- The output arm of a model-helicopter servo: it turns shaft torque into pushrod pull.
- Heights run from the end face of the shaft, up positive.
- Shaft: 25 straight-flanked serrations, 5.9 mm over the tips and 5.3 over the roots, with lands 0.16 mm wide on both. The end has a 0.4 mm bevel, and they are full depth from −0.4 to −3.1 mm. An M3 screw with a 5.6 mm head clamps the arm on that end face.
- The servo's case has a boss 11 mm across, its top at −3.4 mm.
- Pushrods attach 7 to 9 mm from the axis, in any of four directions.
- Worst load: 1.24 N m, or 165 N at 7.5 mm, reversing. No play on the shaft.
- Outdoors, wet and oily. 20,000 a year.

A round disc serves all four directions with one part. It is 21 mm across and 2 mm thick, in glass-filled nylon. Each of four straight rows has three 1.5 mm holes, the middle one 7.5 mm from the axis and the outer two at 8.3. At stall a hole sees 165 N / (2 × 1.5 mm) = 55 MPa.

The hub hangs 3 mm below the disc, of which 2.2 mm grips the serrations at full depth, and clears the case boss by 0.4 mm. Its moulded socket is 0.03 mm tight, which removes the play. Torque gives 1.24 N m / 2.8 mm = 443 N, shared over 25 × 0.3 × 2.2 = 16.5 mm² of full-depth flank, or 27 MPa. A cone at the mouth finds the spline.

The screw's head sits in a 6.4 mm recess on a 1.1 mm web, inside a low ring. Four index lines point to the rows. The rim has 1° of draft.

CAD program (CadQuery, mm):

```python
"""Horn. Its origin is where it bears on the end of the spline."""

import math
import cadquery as cq

EDGE_R = 0.7
DRAFT = 0.5
LEAN = math.tan(math.radians(DRAFT))
LEAD_IN = 0.3
BREAK = 0.1
SPLINE_TEETH = 25
SPLINE_D = 5.9
SPLINE_ROOT_D = 5.3
SPLINE_LAND = 0.16
HORN_D, HORN_T, HORN_EDGE = 21, 2, 0.15
HORN_HUB_D, HORN_HUB_H, SPLINE_GRIP = 8.6, 3, 0.03
HORN_RING_D, HORN_RING_H, HORN_RECESS_D, HORN_WEB, HORN_BORE = 8.4, 0.6, 6.4, 1.1, 3.2
HORN_HOLE_D, HORN_ROW, HORN_PITCH = 1.5, 7.5, 3.5
INDEX_W, INDEX_DEPTH, INDEX_END = 0.4, 0.2, 6.2


def level(z):
    return cq.Workplane("XY", origin=(0, 0, z))


def polar(radius, angle):
    return radius * math.cos(angle), radius * math.sin(angle)


def spline_outline(grip=0):
    """The shaft's 25 serrations; with a grip, the horn's socket, which is a push fit on them."""
    step, tip, root = 2 * math.pi / SPLINE_TEETH, SPLINE_LAND / SPLINE_D, SPLINE_LAND / SPLINE_ROOT_D
    corners = ((SPLINE_D, -tip), (SPLINE_D, tip), (SPLINE_ROOT_D, step / 2 - root), (SPLINE_ROOT_D, step / 2 + root))
    points = [polar((d - grip) / 2, k * step + a) for k in range(SPLINE_TEETH) for d, a in corners]
    return level(0).polyline(points).close()


rim, ring, recess, hub, ring_z = HORN_D / 2, HORN_RING_D / 2, HORN_RECESS_D / 2, HORN_HUB_D / 2, HORN_T + HORN_RING_H
rim_top = (rim - 2 * LEAN * HORN_T, HORN_T)
section = (
    cq.Sketch()
    .polygon([(0, -HORN_HUB_H), (hub - 2 * LEAN * HORN_HUB_H, -HORN_HUB_H), (hub, 0), (rim, 0), rim_top,
              (ring, HORN_T), (ring, ring_z), (recess, ring_z), (recess, HORN_WEB), (0, HORN_WEB), (0, -HORN_HUB_H)])
    .vertices(cq.selectors.NearestToPointSelector((hub, 0, 0)))
    .fillet(EDGE_R)
    .reset()
    .vertices(">Y")
    .chamfer(HORN_EDGE)
    .reset()
    .vertices(cq.selectors.NearestToPointSelector((*rim_top, 0)))
    .chamfer(HORN_EDGE)
    .reset()
)
horn = cq.Workplane("XZ").placeSketch(section).revolve(360, (0, 0, 0), (0, 1, 0))

horn = horn.cut(
    level(HORN_T)
    .polarArray((ring + INDEX_END) / 2 + BREAK, 0, 360, 4)
    .rect(INDEX_END - ring, INDEX_W)
    .extrude(-INDEX_DEPTH)
)
horn = (
    horn
    .cut(level(HORN_T).rarray(2 * HORN_ROW, HORN_PITCH, 2, 3).circle(HORN_HOLE_D / 2).extrude(-HORN_T))
    .cut(level(HORN_T).rarray(HORN_PITCH, 2 * HORN_ROW, 3, 2).circle(HORN_HOLE_D / 2).extrude(-HORN_T))
    .cut(level(HORN_T).circle(HORN_BORE / 2).extrude(-HORN_T))
)

# 25-tooth socket in the hub
horn = horn.cut(spline_outline(SPLINE_GRIP).extrude(-HORN_HUB_H))
lead_in = cq.Solid.makeCone(SPLINE_D / 2 + BREAK, SPLINE_ROOT_D / 2 - BREAK, LEAD_IN + 2 * BREAK,
                            cq.Vector(0, 0, -HORN_HUB_H), cq.Vector(0, 0, 1))
horn = horn.cut(cq.Workplane(obj=lead_in))

result = horn
```
